It carries a removable mixing chamber on a drinks machine's wall and keeps hot drink from the motor behind. Datum: shaft axis at the wall's face, z forward, y up.

- 6 mm shaft with a 6 × 16 × 7 lip seal, and a 13 mm slinger at z 0.6 to 2.1. A leaking seal must show in front.
- Motor screw heads, 7 mm across, at y ±30.75. Three 2.2 mm pilot holes on a 26.3 mm radius, at 0°, 120° and 240°.
- Chamber: 41.9 mm bore over a 38 × 2 O-ring, rear edge at z 3. A slot 4.3 mm wide at x −25.5, in the back of its flange from z 7.6 to 8.9, sets its angle.
- Impeller's rear face: z 13.5.
- Locking ring: four lugs, 14° wide, tops at z 5.4, out to 34.8 mm radius, turning 25° clockwise, seen from the front, to 45°, 135°, 225° and 315°. Its four 3 mm ribs, on a 32.4 mm radius, then stand at 0°, 90°, 180° and 270° and reach back to z 3.7. It must click home.
- Water spigot from behind at x −24, y 37.2: 10.2 mm across, two 50° lugs to 6.1 mm radius, locked by 90°.
- 90 °C water. 4,000 a year.

Hooks, springy arms and a seal seat in one piece, in hot water, suit moulded acetal. It must be a copolymer, since water this hot breaks the homopolymer down. A 3 mm plate lies on the wall, and a drum 41.2 mm across rises to z 12, 1.5 mm short of the impeller.

The drum's groove is 38.5 mm at its floor. In the 41.9 mm bore that leaves 1.7 mm for the 2 mm O-ring, a squeeze of 0.3. The lip seal sits in the drum. Its concentricity matters most, so 7.2 mm holes fit over the motor's screw heads and centre the base to 0.1 mm.

Behind the seal is room for the slinger, and a slot in the plate's back leads leaks down to a drip tab, where they show.

Four hooks, with undersides at z 5.7, hold the ring's lugs. Two pins on arms cut free in the plate give the click, and a 4 mm pin sets the chamber's angle. The spigot's lugs pass two notches and turn over a 1.6 mm land to a stop.

The model, in build123d:

```python
"""Mixer base."""

import math
from build123d import *

WHIP_Z = 188
PLATE_T, DRUM_R, DRUM_H = 3, 20.6, 12
DRUM_ROOT, DRUM_GROOVE = 19.25, (8.3, 11)  # for an O-ring 38 x 2
MIXER_SCREW_R, MIXER_SCREW_ANGLES = 26.3, (0, 120, 240)
LOCK_R = 35
LOCK_BORE = 26
LOCK_SKIRT = 31.5
LOCK_LUG = 5.4
LOCK_TURN = 25
HOOKS = (45, 135, 225, 315)
HOOK_Z = LOCK_LUG + 0.3
DETENTS, DETENT_R, DETENT_W, DETENT_ROOT, DETENT_WINDOW = (0, 180), 34.3, 2, 12, 29.9
MOTOR_PITCH = 61.5
WATER_X, WATER_Z, SPIGOT_D = -24, 225.2, 10.2
SPIGOT_LUG_R, SPIGOT_LUG_ARC, SPIGOT_LAND, SPIGOT_TURN = 6.1, 50, 1.6, 90  # its bayonet in the mixer base
ADD = Mode.ADD
CUT = Mode.SUBTRACT
X = Vector(1, 0, 0)
Z = Vector(0, 0, 1)


def tan(angle):
    return math.tan(math.radians(angle))


def polar(r, angle):
    return r * math.cos(math.radians(angle)), r * math.sin(math.radians(angle))


def groove(land, root, span):
    """The corners of an O-ring's groove in a turned profile."""
    return [(land, span[0]), (root, span[0]), (root, span[1]), (land, span[1])]


def anticlockwise(points):
    area = sum(a[0] * b[1] - b[0] * a[1] for a, b in zip(points, [*points[1:], points[0]]))
    return points if area > 0 else points[::-1]


def prism(points, plane, length, mode=ADD, both=False, draft=0):
    """A polygon, extruded."""
    with BuildSketch(plane) as outline:
        Polygon(*anticlockwise(points), align=None)
    extrude(outline.sketch, length, both=both, taper=draft, mode=mode)


def block(x0, x1, y0, y1, z0, z1, r=0, draft=0, mode=ADD):
    """A rectangle at z0, extruded up or down to z1, where the draft has made it smaller."""
    with BuildSketch(Plane(((x0 + x1) / 2, (y0 + y1) / 2, z0), X, Z if z1 > z0 else -Z)) as outline:
        if r:
            RectangleRounded(abs(x1 - x0), abs(y1 - y0), r)
        else:
            Rectangle(abs(x1 - x0), abs(y1 - y0))
    extrude(outline.sketch, abs(z1 - z0), taper=draft, mode=mode)


def turned(profile, plane=Plane.XY, mode=ADD, start=0, arc=360):
    """A profile of (radius, height), revolved about the plane's normal."""
    spoke = plane.x_dir * polar(1, start)[0] + plane.y_dir * polar(1, start)[1]
    with BuildSketch(Plane(plane.origin, spoke, spoke.cross(plane.z_dir))) as section:
        Polygon(*anticlockwise(profile), align=None)
    revolve(section.sketch, Axis(plane.origin, plane.z_dir), arc, mode=mode)


def peg(at, way, d, length, draft=0, mode=ADD):
    """A pin, boss or hole that is d across where it starts."""
    turned([(0, 0), (d / 2, 0), (d / 2 - length * tan(draft), length), (0, length)], Plane(at, z_dir=way), mode)


def sector(r0, r1, z0, z1, start, end, plane=Plane.XY, mode=ADD):
    turned([(r0, z0), (r1, z0), (r1, z1), (r0, z1)], plane, mode, start, end - start)


def holes(plane, places, d, depth=6):
    """Round holes through a sheet that lies near the plane."""
    with BuildSketch(plane) as pattern:
        with Locations(*places):
            Circle(d / 2)
    extrude(pattern.sketch, depth / 2, both=True, mode=CUT)


MIXER_SCREWS = [polar(MIXER_SCREW_R, a) for a in MIXER_SCREW_ANGLES]


def drip_slot(mode=ADD):
    """A worn seal drips out here"""
    prism([(-2, -6), (2, -6), (9, -26), (9, -45), (5.5, -45), (5.5, -26)], Plane.XY, 1.2, mode)


def detent_window(angle, mode=ADD):
    """Frees an arm of the base's rim."""
    with BuildPart() as window:
        block(DETENT_WINDOW, LOCK_R + 2, -2, DETENT_ROOT, 0, PLATE_T)
        sector(DETENT_R - DETENT_W / 2, LOCK_R + 6, 0, PLATE_T, 0, 30, mode=CUT)
    add(window.part, rotation=(0, 0, angle), mode=mode)


ear, notch = Plane((WATER_X, WATER_Z - WHIP_Z, 0)), SPIGOT_LUG_ARC / 2 + 3
with BuildPart() as base:
    with BuildSketch() as plate:
        Circle(LOCK_R + 0.3)
        with Locations((0, -LOCK_R)):
            Trapezoid(25, 17, 80, rotation=180)  # drip tab
        fillet(plate.vertices().group_by(Axis.Y)[0], 2.5)
        with Locations((0, MOTOR_PITCH / 2)):
            Circle(7)
        with PolarLocations(LOCK_R - 2, len(HOOKS), HOOKS[0]):  # pads of the hooks
            Ellipse(5.5, 12)
        with Locations((WATER_X, WATER_Z - WHIP_Z)):
            Circle(12.5)
            Circle(SPIGOT_D / 2 + 0.05, mode=CUT)
    extrude(amount=PLATE_T)
    for a in (0, 180):  # the spigot's lugs pass a notch, and turn over a land up to their stop
        sector(SPIGOT_D / 2, SPIGOT_LUG_R + 0.2, 0, PLATE_T, a - notch, a + notch, ear, CUT)
        sector(SPIGOT_D / 2, SPIGOT_LUG_R + 0.2, SPIGOT_LAND, PLATE_T, a, a + SPIGOT_TURN + notch, ear, CUT)
    for a in HOOKS:
        sector(LOCK_R + 0.4, LOCK_R + 3, PLATE_T, HOOK_Z + 2.4, a - 9, a + 6)
        sector(LOCK_SKIRT + 0.5, LOCK_R + 1, HOOK_Z, HOOK_Z + 2.4, a - 5, a + 5)
        sector(LOCK_SKIRT + 0.3, LOCK_R + 0.4, 0, PLATE_T, a - 5, a + 5, mode=CUT)
    for a in HOOKS[1::2]:  # the ring's stops
        sector(LOCK_SKIRT + 0.5, LOCK_R, PLATE_T, LOCK_LUG + 0.4, a - 11, a - 7)
        sector(LOCK_SKIRT + 0.5, LOCK_R, PLATE_T, LOCK_LUG + 0.4, a + 7 + LOCK_TURN, a + 11 + LOCK_TURN)
    for a in DETENTS:  # a pin on a springy arm; the ring clicks past it just before it is home
        detent_window(a, CUT)
        peg((*polar(DETENT_R - 0.05, a + 3), PLATE_T), Z, DETENT_W - 0.2, 2.5, 1)
    turned([(0, PLATE_T), (DRUM_R + 0.06, PLATE_T), *groove(DRUM_R, DRUM_ROOT, DRUM_GROOVE), (DRUM_R, DRUM_H - 0.5), (DRUM_R - 0.5, DRUM_H), (0, DRUM_H)])
    turned([(10.3, 0), (DRUM_R - 2.3, 0), (DRUM_R - 2.4, DRUM_GROOVE[0] - 2.3), (DRUM_ROOT - 2.3, DRUM_GROOVE[0] - 1), (DRUM_ROOT - 2.4, DRUM_H - 2.4), (10.5, DRUM_H - 2.4)], mode=CUT)
    turned([(0, 0), (8, 0), (7.9, 2.8), (4, 2.8), (4, DRUM_H - 7.3), (8, DRUM_H - 7.3), (8, DRUM_H - 0.5), (8.3, DRUM_H), (0, DRUM_H)], mode=CUT)  # slinger's room and seal 6 x 16 x 7
    drip_slot(CUT)
    peg((0.5 - LOCK_BORE, 0, PLATE_T), Z, 4, 5.7, 1)  # clocks the chamber
    holes(Plane.XY, [(0, s * MOTOR_PITCH / 2) for s in (-1, 1)], 7.2, 2 * PLATE_T)  # the heads of the motor's screws centre the seal on the shaft
    holes(Plane.XY, MIXER_SCREWS, 3.4, 2 * PLATE_T)

result = base.part
```
